The single steered front wheel of a 400 kg sweeper turns on a kingpin. This housing holds the kingpin's bearings in the chassis. Heights are in mm from the underside of the head plate, up positive.

1. Head plate: 9.5 thick, with an 88.4 hole and four M10 threads at radius 57, on the diagonals.
2. Two taper roller bearings, 35 × 72 × 18.25, their cups back to back. The outer faces of their cones are at +42 and −22.
3. A shaft seal, 50 × 72 × 8, closes the lower end, from −32 to −24.
4. The kingpin's flange, 94 across, turns below −36.5.
5. Stop pegs hang from the plate at radius 85, 16 thick.
6. Load: 3,900 N upward with shocks, and 940 N along the ground, 312 below the plate.
7. Spray and grit come from below. One per machine, 300 a year.

Both bearing seats must be in line, so the housing is turned from one piece of S235 and bolted in; a welded housing would be pulled out of true.

The flange, 138 × 12 mm, lies against the plate's underside. The wheel's upward load then passes from face to face and not through the screws. The 940 N at the ground tip it with 293 N·m, about 1.3 kN on each of the two far M10 screws. The flange stays 8 mm inside the stop pegs.

The 88 mm body fits the plate's hole and leaves an 8 mm wall round the cups. Their bores are 71.96 mm for a press fit. The lower one is 28 mm deep and takes seal and cup on one diameter.

Between the seats a 62 mm bore leaves two shoulders, 27.5 mm apart, that set the cups' distance. Zinc plating protects the outside.

The part in build123d (millimetres):

```python
"""Kingpin housing. z = 0 is the ground; the head plate's underside is at z = 312."""

import math
from build123d import *

X, Y, Z = Vector(1, 0, 0), Vector(0, 1, 0), Vector(0, 0, 1)
CLEAR = {3: 3.4, 4: 4.5, 6: 6.6, 8: 9, 10: 11, 12: 13}


def at(point, up=Z, along=None):
    """The place whose z axis points along up."""
    up = Vector(up).normalized()
    along = Vector(along) if along else (Y if abs(up.X) > 0.9 else X)
    return Location(Plane(origin=Vector(point), z_dir=up, x_dir=along - up * along.dot(up)))


def polar(radius, *angles):
    return [(radius * math.cos(math.radians(a)), radius * math.sin(math.radians(a))) for a in angles]


def outline(points):
    """A face through (x, y) corners. A third number rounds a corner, or chamfers it if negative; a list of points is a spline."""
    ends = [(Vector(*p[0][:2]), Vector(*p[-1][:2])) if isinstance(p, list) else (Vector(*p[:2]),) * 2 for p in points]
    edges, reached = [], []
    for k, p in enumerate(points):
        start, end = ends[k]
        if isinstance(p, list):
            edges.append(Edge.make_spline([Vector(*q) for q in p]))
        elif len(p) == 3:
            back, on = (ends[k - 1][1] - start).normalized(), (ends[(k + 1) % len(points)][0] - start).normalized()
            half = math.radians(back.get_angle(on)) / 2
            leg = p[2] / math.tan(half) if p[2] > 0 else -p[2]
            crown = start + (back + on).normalized() * (p[2] / math.sin(half) - p[2])
            start, end = start + back * leg, start + on * leg
            edges.append(Edge.make_three_point_arc(start, crown, end) if p[2] > 0 else Edge.make_line(start, end))
        reached.append((start, end))
    edges += [Edge.make_line(a[1], b[0]) for a, b in zip(reached, reached[1:] + reached[:1]) if (a[1] - b[0]).length > 1e-6]
    face = Face(Wire.combine(edges)[0])
    return face if face.normal_at().Z > 0 else -face


def rod(diameter, start, way, length):
    return Solid.make_cylinder(diameter / 2, length, Plane(at(start, way)))


def bore(diameter, starts, way, depth):
    """Holes in the open part."""
    add([rod(diameter, start, way, depth) for start in starts], mode=Mode.SUBTRACT)


def turn(profile):
    """Revolves a profile of (radius, z) about the open part's z axis."""
    revolve(Plane.XZ * outline(profile), Axis.Z)


def on(points, z):
    return [(x, y, z) for x, y in points]


HOUSING_Z, LOWER_CONE_Z, UPPER_CONE_Z, CONE_T, HEAD_PLATE_Z = 280, 290, 354, 18.25, 312
HOUSING_D, HOUSING_FLANGE, HOUSING_BOLTS = 88, 12, polar(57, 45, 135, 225, 315)
CUP_SEAT = 71.96 / 2
HOUSING = [(CUP_SEAT, HOUSING_Z, -1), (HOUSING_D / 2, HOUSING_Z, -1), (HOUSING_D / 2, HEAD_PLATE_Z - HOUSING_FLANGE), (69, HEAD_PLATE_Z - HOUSING_FLANGE, -0.5), (69, HEAD_PLATE_Z, -0.5),
           (HOUSING_D / 2, HEAD_PLATE_Z), (HOUSING_D / 2, UPPER_CONE_Z, -1), (CUP_SEAT, UPPER_CONE_Z, -1), (CUP_SEAT, UPPER_CONE_Z - CONE_T), (31, UPPER_CONE_Z - CONE_T),
           (31, LOWER_CONE_Z + CONE_T), (CUP_SEAT, LOWER_CONE_Z + CONE_T)]

with BuildPart() as housing:
    turn(HOUSING)
    bore(CLEAR[10], on(HOUSING_BOLTS, HEAD_PLATE_Z), -Z, HOUSING_FLANGE)

result = housing.part
```
